Tools circle under a sheet hood on a machine's roof, and the hood's right side, toward the moving head, is still open. Design the plate that closes it and is welded to the hood's edge. From the hood's front face and the roof's top, the hood's outline goes straight up to 353 mm, slopes to a point 158 mm back and 570 up, then runs level to 587 mm back. There its left wall has a notch with its floor 425 mm up. The hood is lowered from above over a cast bracket that already stands: ribs of the bracket pass through the plate's plane from 419 mm back, 118 to 132 mm above the roof, and its highest ribs there reach 325 mm. 400 hoods are built each year.

A flat plate of the hood's own kind of sheet, 2 mm DC01, welds without trouble and takes the same powder coat. It is laser cut and needs no bend, because the hood's folds already stiffen its front and top edges.

Front and top follow the hood's outline exactly, so the weld runs edge to edge. The free rear edge is set by the bracket. It rises 392 mm behind the front, 27 mm short of the first rib, so the hood can come straight down without catching. Only at 353 mm, above the highest rib, does the plate reach further back, sloping up to the notch's floor at 587 mm. That keeps the upper part of the side closed as far back as the hood's roof goes.

The inside corner of this step has a 30 mm radius, so that the plate does not tear there when the hood is lifted. Behind the step the bracket itself fills part of the side.

CAD program (FreeCAD, mm):

```python
"""Changer cheek, where it stands in the machine: x to the right from the spindle's axis, y back from the machine's front, z up from the floor.
The hood's front face lies at y = 428 and the roof's top at z = 1830."""

import FreeCAD as App
import Part
from FreeCAD import Vector

TOP = 1830
SHEET = 2


def prism_x(a, b, points):
    """Extrudes an outline of (y, z) points along X from a to b."""
    corners = [Vector(a, y, z) for y, z in points]
    face = Part.Face(Part.makePolygon(corners + corners[:1]))
    return face.extrude(Vector(b - a, 0, 0))


def round_corner(shape, radius, *points):
    """Fillets the edges along X whose middles lie at the given points."""
    edges = [e for e in shape.Edges if any((e.CenterOfMass - p).Length < 0.01 for p in points)]
    return shape.makeFillet(radius, edges)


HOOD_RIGHT = -240
HOOD_FRONT = 428
HOOD_BROW = 2183
HOOD_CROWN = 586
HOOD_TOP = 2400
NOTCH = (1015, 1645, 2255)  # front, rear, floor

cheek = prism_x(HOOD_RIGHT - SHEET, HOOD_RIGHT, [
    (HOOD_FRONT, TOP),
    (820, TOP),
    (820, HOOD_BROW),
    (NOTCH[0], NOTCH[2]),
    (NOTCH[0], HOOD_TOP),
    (HOOD_CROWN, HOOD_TOP),
    (HOOD_FRONT, HOOD_BROW),
])

middle = HOOD_RIGHT - SHEET / 2
cheek = round_corner(cheek, 30, Vector(middle, 820, HOOD_BROW))
cheek = round_corner(cheek, 4, Vector(middle, HOOD_CROWN, HOOD_TOP), Vector(middle, HOOD_FRONT, HOOD_BROW))

result = cheek
Part.show(result)
```
